We need 1,200,000 wheel centres a year for a toy truck, each joining a hard tyre to an axle and showing no axle end; all depths here are measured inwards from the wheel's outer face. The axle is 2.5 mm wire with knurled ends, its tip 1.6 mm deep, with two grooves 0.8 mm wide and 2.1 mm across that start 1.2 and 2.8 mm from the tip. The tyre has a 5.7 mm bore ending 7 mm deep, a web that begins 3.3 mm deep, and in front of it a pocket 12.4 mm across, narrowing to 11.8 mm at the mouth. The chassis side lies 8.5 mm deep and should limit the wheel's float to 0.4 mm each way from the middle; neither hub nor tyre may come off under a 90 N pull, nor the tyre slide inwards.

Polypropylene is tough and gives enough for small undercuts to strip out of the mould, so a two-plate tool without slides will do.

The head is 11.4 mm across and 3.3 mm thick, and bears on the tyre's web. A 90 N pull on the tyre puts about 1.3 MPa there. Behind it a 5.8 mm stem presses into the bore. A barb 0.15 mm high, just behind the tyre, stops it sliding inwards, because the press fit alone could be lost to moulding variation.

The socket is 2.4 mm across and 6.5 mm deep, and closed in front. Two beads 0.06 mm high drop into the axle's grooves. The grip has to be pull-tested on aged hubs, since the plastic relaxes.

The stem ends 8.1 mm deep, which leaves the 0.4 mm of float each way. The face has a flat rim, a step and five pockets round a raised centre.

The part in CadQuery (millimetres):

```python
"""Hub. A head that shows, on a barbed stem that carries the tyre and grips the axle."""

import cadquery as cq

SLIP = 0.1  # play between the tyre's back and the barb
TYRE_W = 7
TRACK = 25.5
RIM_R, STEP_R, DISH_R, CAP_R, POCKETS = 5.7, 4.5, 3.9, 1.9, 5
RIM_T, SEAT_R, THRUST_R, SOCKET_DEPTH = 3.3, 2.9, 2.3, 6.5  # the hub's head holds the tyre on its stem
BARB = 0.15  # round the stem, behind the tyre: it keeps the tyre from sliding inward
AXLE_D = 2.5
END_FLOAT = 0.8
GRIP = 0.1  # of the hub on the plain wire and of the tyre on the hub; the knurl's crests, 2.7 across, aren't drawn
GROOVES = (1.2, 2.8)
GROOVE_W = 0.8
BEAD = 0.06
FRAME_HALF = 17
HUB_L = TRACK - FRAME_HALF - END_FLOAT / 2


def outline(corners):
    """A sketch through corners (u, v) or (u, v, radius)."""
    points = [c[:2] for c in corners]
    sketch = cq.Sketch().polygon(points + points[:1])
    for u, v, r in (c for c in corners if c[2:]):
        sketch = sketch.vertices(cq.selectors.NearestToPointSelector((u, v, 0))).fillet(r).reset()
    return sketch


socket, floor = (AXLE_D - GRIP) / 2, SOCKET_DEPTH - HUB_L
face = [(0, -0.3), (CAP_R, -0.4, 0.6), (DISH_R, -1.4), (DISH_R + 0.05, -0.8), (STEP_R - 0.1, -0.7), (STEP_R, 0, 0.2), (RIM_R - 0.05, 0, 0.3), (RIM_R, -RIM_T)]
beads = [(socket - rise, floor - start - GROOVE_W * part) for start in GROOVES[::-1] for rise, part in ((0, 1), (BEAD, 0.5), (BEAD, 0.1), (0, 0))]
barb = [(SEAT_R + rise, -TYRE_W - SLIP - rise) for rise in (0, BARB)]
back = [(SEAT_R, -RIM_T, 0.3), *barb, (THRUST_R, -HUB_L), (socket + 0.2, -HUB_L), (socket, 0.3 - HUB_L), *beads, (socket, floor), (0, floor)]
hub = cq.Workplane("XZ").placeSketch(outline(face + back)).revolve(360, (0, 0, 0), (0, 1, 0))

pockets = (
    cq.Workplane("XY", origin=(0, 0, -1.9))
    .polarArray(DISH_R - 0.1, 90, 360, POCKETS)
    .circle(1.15)
    .extrude(2)
    .intersect(cq.Workplane("XY", origin=(0, 0, -1.9)).circle(DISH_R - 0.05).extrude(2))
)

result = hub.cut(pockets)
```
